The wiring bay of a spraying drone has a hatch in its flat top. A battery tray, screwed down over it, serves as the lid. A seal is needed between the two.

Datum: the centre of the hatch.
- Hatch: 108 x 144 mm, corners of 10 mm radius.
- Tray: flat underside of 116 x 200 mm, with ears out to 146 mm for its screws.
- Screws: four M4, at x = ±68 and y = +37 and -53 mm. They pass through the frame's top into blind standoffs, which are drawn up against its underside.
- Both faces are flat 1.5 mm aluminium. The tray carries 3.7 kg of batteries and must not rock.
- A canopy covers the tray, but damp and fertiliser salts get in while batteries are changed.
- It is opened for repairs only, and should be reusable.

100 a year.

The gasket is soft closed-cell EPDM foam, 1.5 mm thick, which gives by a quarter under about 0.03 MPa. EPDM stands water and salts.

Solid rubber sheet, 1 mm thick, would have to be squeezed by about a fifth, and the tray can't do that. At 60 Shore A it takes about 0.7 MPa, which is 2.3 kN on each end band of 116 x 28 mm. The tray runs on 63 mm past its screws at one end and 47 mm at the other, and its 1.5 mm sheet would bend long before. The ends would be pressed by little more than the batteries' weight, and damp could creep in there.

The gasket has no ears. An M4 washer, 0.8 mm thick and 9 mm across, lies under each ear of the tray instead, so that the screws tighten on metal and the tray can't rock. These four washers, in stainless steel, are asked of the tray's designer. Beside the screws the foam is squeezed by nearly half, from 1.5 to 0.8 mm. At the ends it is squeezed less: even a quarter would take about 100 N on each end band, and the tray bends up under that too. But the foam has 0.7 mm to spring back, so it follows the bent tray and stays in touch with it along the hatch's edge.

It covers the whole flat underside of the tray except the ears, and is open only over the hatch. At the sides this leaves a band of 4.1 mm, at the ends one of 28 mm. A narrow ring round the hatch would seal too, but the tray's ends would then stand 0.8 mm clear of the frame, and could nod under the batteries.

The four screws pass through the tray's ears, outside the gasket. A leak along a screw therefore doesn't reach the hatch, and the blind standoff below closes the screw's own hole in the frame's top.

Laser cutting gives this outline without a die. No screw holds the piece in place, and its side bands are narrow and limp, so one face is self-adhesive and is stuck to the tray's flat underside. It lifts off with the tray and can be used again.

The model, in FreeCAD:

```python
"""Hatch gasket."""

import FreeCAD as App
import Part
from FreeCAD import Vector

HATCH = (108, 144)
HATCH_R = 10
HATCH_GASKET_T = 1.5  # soft foam; washers under the tray's ears stop the squeeze at 0.8
PACK = (58, 200, 75)
PACK_GAP = 0.4
TRAY_L = 203
TRAY_T = 1.5
STRAP_T = 1.2
PACKS_W = 2 * PACK[0] + PACK_GAP
TRAY_W = PACKS_W + 2 * STRAP_T + PACK_GAP


def rounded_plate(width, length, radius, thickness):
    """A plate centred on the origin in x and y, with its upright edges rounded."""
    plate = Part.makeBox(width, length, thickness, Vector(-width / 2, -length / 2, 0))
    upright = [e for e in plate.Edges if e.BoundBox.ZLength > thickness / 2]
    return plate.makeFillet(radius, upright)


def tray_floor(thickness):
    """The flat of the tray between its bends, without the ears, which stand on washers."""
    return rounded_plate(TRAY_W - 2 * TRAY_T, TRAY_L - 2 * TRAY_T, 2, thickness)


floor = tray_floor(HATCH_GASKET_T)
hatch = rounded_plate(*HATCH, HATCH_R, HATCH_GASKET_T)
gasket = floor.cut(hatch)

result = gasket
Part.show(result)
```
